The last bone of a robot finger carries an exchangeable fingertip and bends about 77 degrees forward on a 3 mm pin, pushed by 10 N at a pad 34 mm from that pin. With the pin on the centreline as datum, it turns between cheeks whose inner faces lie 9.2 mm to each side, with collars standing 0.4 mm in; the cheeks' front corners reach a radius of 8.3 mm, and at the back they end 4.5 mm up. A link head 9.2 mm wide and 4.8 mm across drives it through a 2 mm pin 5.8 mm ahead and 1.5 up, with up to 90 N. The fingertip, 23.5 by 12.4 mm, starts 17 mm up on a core of 13.9 by 7.9 mm that reaches down to 9.5; the core has a half-round groove in its front and back faces, 13 mm up, open to the right and closed 4.2 mm right of the centreline. Tips are changed without opening the joint, and 20 bones a year are made.

Changing tips from outside decides the upper half. A pocket 14 by 8 mm and 7.5 mm deep takes the core, and two M2.5 set screws enter from the right, half in the pocket's wall and half in the core's grooves. They lock the core and come out without touching the joint.

The piece is milled from 7075. Its tongue is 17.5 mm wide, which leaves 0.05 mm of play at each collar. Flanged 3 by 6 mm ball bearings are pressed in from both sides and lie flush.

The link pin has its own lobe ahead of the joint, split by a notch 9.6 mm wide for the link head. Between notch and pocket 3 mm of metal remains.

Above the tongue the body widens to 25 mm, a little more than the fingertip. These shoulders start 8.7 mm up at the front, so the cheeks' corners pass under them in a full bend. At the back they come down to 5.6 mm and cover the gap, because the cheeks move away there.

The model, in build123d:

```python
"""End phalanx."""

import math
from build123d import *

TIGHT = 0.01  # bearing seats are reamed this much under
LEAD_IN = 0.3
PITCH = {1.6: 0.35, 2: 0.4, 2.5: 0.45, 3: 0.5, 4: 0.7, 6: 1}
DOWEL_D = 2
PIN_ROOM = 0.02  # a pin is bonded into one of its holes with retaining compound, and slips into the others
DOWEL_ROOM = DOWEL_D + PIN_ROOM
END_BEARING = (3, 6, 2.5, 7.2, 0.6, 4.1)  # MF63ZZ
LINK_HEAD = (-5.8, 1.5)
LINK_EYE_R = 2.4
END_W, END_D, END_TOP, TONGUE_W, SHOULDER = 25, 13, 17, 17.5, (5.6, 2, 8.7)  # the shoulder: its height at the back, and where it levels out
NOTCH_W, NOTCH_BACK, NOTCH_TOP = 9.6, -1.2, 6.5
CORE_W = 14
CORE_D = 8
CORE_R = 2.2
CORE_FOOT = 9.5
CORE_SCREWS = [(-CORE_D / 2, 13), (CORE_D / 2, 13)]
CORE_SCREW_LEN = 8
X = Vector(1, 0, 0)
Z = Vector(0, 0, 1)
ADD = Mode.ADD
CUT = Mode.SUBTRACT
UNDER = (Align.CENTER, Align.CENTER, Align.MAX)


def both(half):
    return -half, half


def at_x(x, points):
    return [(x, y, z) for y, z in points]


def outline(points):
    """A face through corners (u, v) or (u, v, radius)."""
    face = Face(Wire.make_polygon([p[:2] for p in points]))
    for u, v, *radius in points:
        if radius:
            face = face.fillet_2d(radius[0], [face.vertices().sort_by_distance((u, v, 0))[0]])
    return face if face.normal_at().Z > 0 else -face


def across(sketch, xs, mode=ADD):
    """Extrudes a side view (y, z) between two x."""
    extrude(Plane.YZ.offset(min(xs)) * sketch, abs(xs[1] - xs[0]), X, mode=mode)


def upright(sketch, zs, mode=ADD):
    """Extrudes a top view (x, y) between two z."""
    extrude(Plane.XY.offset(min(zs)) * sketch, abs(zs[1] - zs[0]), Z, mode=mode)


def rounded(xs, ys, r):
    return outline([(xs[0], ys[0], r), (xs[1], ys[0], r), (xs[1], ys[1], r), (xs[0], ys[1], r)])


def facing(points, way):
    """Places whose z axis points out of a face."""
    return [Plane(p, z_dir=way).location for p in points]


def drill(points, way, d, depth, lead_in=0):
    with Locations(*facing(points, way)):
        Cylinder(d / 2, depth, align=UNDER, mode=CUT)
        if lead_in:
            Cone(d / 2 - lead_in, d / 2 + lead_in, 2 * lead_in, align=UNDER, mode=CUT)


def core_depth(size, depth):
    return depth + 1.6 * PITCH[size]


def tap(points, way, size, depth):
    drill(points, way, size - PITCH[size], core_depth(size, depth))
    drill(points, way, size, depth)


def flange_room(bearing):
    return math.ceil(bearing[3] * 2 + 0.5) / 2


def bearing_seat(points, way, bearing, depth):
    """A bore for a flanged bearing, whose flange lies flush."""
    drill(points, way, bearing[1] - TIGHT, depth)
    drill(points, way, flange_room(bearing), bearing[4])


def core_section(more=0):
    return rounded(both((CORE_W + more) / 2), both((CORE_D + more) / 2), CORE_R + more / 2)


half = END_D / 2
with BuildPart() as part:
    across(outline([(half, SHOULDER[0]), (half, END_TOP), (-half, END_TOP), (-half, SHOULDER[2]), (*SHOULDER[1:], 5.2)]), both(END_W / 2))
    with BuildSketch(Plane.YZ) as tongue:
        Circle(half)
        Rectangle(END_D, END_TOP, align=(Align.CENTER, Align.MIN))
        with Locations(LINK_HEAD):
            Circle(LINK_EYE_R)
        fillet([corner for corner in tongue.vertices() if abs(math.dist((corner.X, corner.Y), LINK_HEAD) - LINK_EYE_R) < 0.01 and corner.X < 0.5 - half], 2.2)
    extrude(amount=TONGUE_W / 2, both=True)
    upright(rounded(both(NOTCH_W / 2), (-END_D, NOTCH_BACK), 2.2), (-END_D, NOTCH_TOP), CUT)
    upright(core_section(), (CORE_FOOT, END_TOP), CUT)
    for side in (-1, 1):
        bearing_seat([(side * TONGUE_W / 2, 0, 0)], side * X, END_BEARING, TONGUE_W / 2)
    drill(at_x(TONGUE_W / 2, [LINK_HEAD]), X, DOWEL_ROOM, TONGUE_W, LEAD_IN)
    tap(at_x(END_W / 2, CORE_SCREWS), X, 2.5, CORE_SCREW_LEN + 1)

result = part.part
```
